The elbow of our demolition robot hangs in a fork at the end of the second boom. Each fork plate is 25 mm thick and ends in a round nose of 115 mm radius about the elbow's axis. A boss 145 mm across passes through it and stands 45 mm out beyond its outer face. The boom's box section has a slanted end inside the fork, 335 mm behind the axis at mid-height.

The elbow cylinder loads each plate with up to 192 kN at the boss, and when the forearm is rolled sideways it also twists the plate. Thicken the plate locally, on the outside, without making the whole fork heavier at the end of a long arm. Two per machine, 30 machines a year.

The metal is needed round the boss and back towards the box, and nowhere else. So the shape is a drop: a 98 mm radius round the elbow's axis that tapers to a 45 mm radius 330 mm behind it. The tail reaches 40 mm over the box at mid-height, so the doubler ends where the fork plate is already backed and not in the free part that twists.

At 12 mm it brings the fork to 37 mm. Beside the hole, the fork alone has 2 x 42.4 x 25 = 2,120 mm² and would see 91 MPa from 192 kN. The doubler adds 2 x 25.4 x 12 = 610 mm² and brings that to 70 MPa. It also gives the boss a longer hold against twisting.

Its rim stays 17 mm inside the fork's nose, which leaves a ledge for the fillet weld. It is cut flat from S355, with a 145.2 mm hole that the boss centres.

The part in FreeCAD (millimetres):

```python
"""Fork doubler. X runs along the second boom from the pivot at its other end, so the elbow's axis is at X = 4000."""

import math

import FreeCAD as App
import Part
from FreeCAD import Vector

WELD_GAP = 0.2  # a boss in its cut hole
MAIN_BOSS = 145
WALL_T = 12
BOOM2_L = 4000
FORK_DOUBLER = [(3670, 0, 45), (BOOM2_L, 0, 98)]  # x, y, r


def outline(small, large):
    """Face round two lobes on a line along X, with straight tangents between them."""
    (x1, y1, r1), (x2, y2, r2) = small, large
    lean = math.asin((r2 - r1) / (x2 - x1))
    out = Vector(-math.sin(lean), math.cos(lean), 0)
    out_low = Vector(out.x, -out.y, 0)
    c1, c2 = Vector(x1, y1, 0), Vector(x2, y2, 0)
    a, b = c1 + out_low * r1, c2 + out_low * r2
    c, d = c2 + out * r2, c1 + out * r1
    edges = [
        Part.LineSegment(a, b).toShape(),
        Part.Arc(b, c2 + Vector(r2, 0, 0), c).toShape(),
        Part.LineSegment(c, d).toShape(),
        Part.Arc(d, c1 - Vector(r1, 0, 0), a).toShape(),
    ]
    return Part.Face(Part.Wire(edges))


plate = outline(*FORK_DOUBLER).extrude(Vector(0, 0, WALL_T))
hole = Part.makeCylinder((MAIN_BOSS + WELD_GAP) / 2, WALL_T + 2, Vector(BOOM2_L, 0, -1))

result = plate.cut(hole)
Part.show(result)
```
